For a small double-acting air cylinder with a hard anodised 12 mm bore we need 6,000 pistons a year, working at up to 0.7 MPa. The piston carries a 12 x 8 x 1.5 mm seal and joins a 5.94 mm rod whose end has a 4 mm socket, 3.5 mm deep, with an M3 thread 6 mm deep below it; a magnet holder, 3.9 mm long with a 4.1 mm bore, is clamped between the two. With the rear stop squeezed by a knock, a drilled air passage reaches up to 1.45 mm past the piston's rear face, and when the load hits its front stop the rod pulls on the piston with up to about 300 N.

A piston bored for a screw could leak along the thread. This one is solid, with its own stud, and is turned from C360 brass, which runs well on the anodised bore without a wear ring.

The head is 11.9 mm in diameter and 5 mm long. Its seal groove is 8 mm in diameter and 2 mm wide. The rear land is 1.8 mm, so the groove stays 0.35 mm clear of the air passage even then.

A 3.97 mm spigot runs through the magnet holder and 1.8 mm into the rod's socket. It centres the parts, which a thread alone wouldn't do, and stops short of the socket's floor so that the holder is clamped.

The M3 stud reaches 4.5 mm into the rod's thread. The end knock puts 300 / 5.03 = 60 MPa on it, which brass bears.

The part in build123d (millimetres):

```python
"""Piston. Solid, so that no air passes it; its spigot centres it in the rod, and its stud draws the magnet holder up."""

from build123d import *

EDGE = 0.3  # lead-in chamfers
MOUTH_EDGE = 0.2
PISTON_Y, PISTON_L, PISTON_D, PISTON_LAND = 10.6, 5, 11.9, 1.8  # the rear land keeps the seal off the air passage
PISTON_GROOVE_D = 8
PISTON_GROOVE_W = 2
HOLDER_FLANGE = 1.2
HUB_L = 2.7
ROD_END_M = 3
ROD_Y = PISTON_Y + PISTON_L + HUB_L + HOLDER_FLANGE
SOCKET_DEPTH = 3.5
SPIGOT_D = 3.97
SPIGOT_IN = 1.8
STUD_ENGAGED = 4.5
STUD_TIP = 0.4
SPIGOT_END, STUD_END = ROD_Y + SPIGOT_IN - PISTON_Y, ROD_Y + SOCKET_DEPTH + STUD_ENGAGED - PISTON_Y
ON_Z = (Align.CENTER, Align.CENTER, Align.MIN)

with BuildPart() as piston:
    Cylinder(PISTON_D / 2, PISTON_L, align=ON_Z)
    chamfer(piston.edges().filter_by(GeomType.CIRCLE), EDGE)
    with BuildSketch(Plane.XZ):  # seal groove
        with Locations((PISTON_GROOVE_D / 2, PISTON_LAND)):
            Rectangle(PISTON_D, PISTON_GROOVE_W, align=Align.MIN)
    revolve(axis=Axis.Z, mode=Mode.SUBTRACT)
    Cylinder(SPIGOT_D / 2, SPIGOT_END, align=ON_Z)
    chamfer(piston.faces().sort_by(Axis.Z)[-1].edges(), MOUTH_EDGE)
    Cylinder(ROD_END_M / 2, STUD_END, align=ON_Z)
    chamfer(piston.faces().sort_by(Axis.Z)[-1].edges(), STUD_TIP)

result = piston.part
```
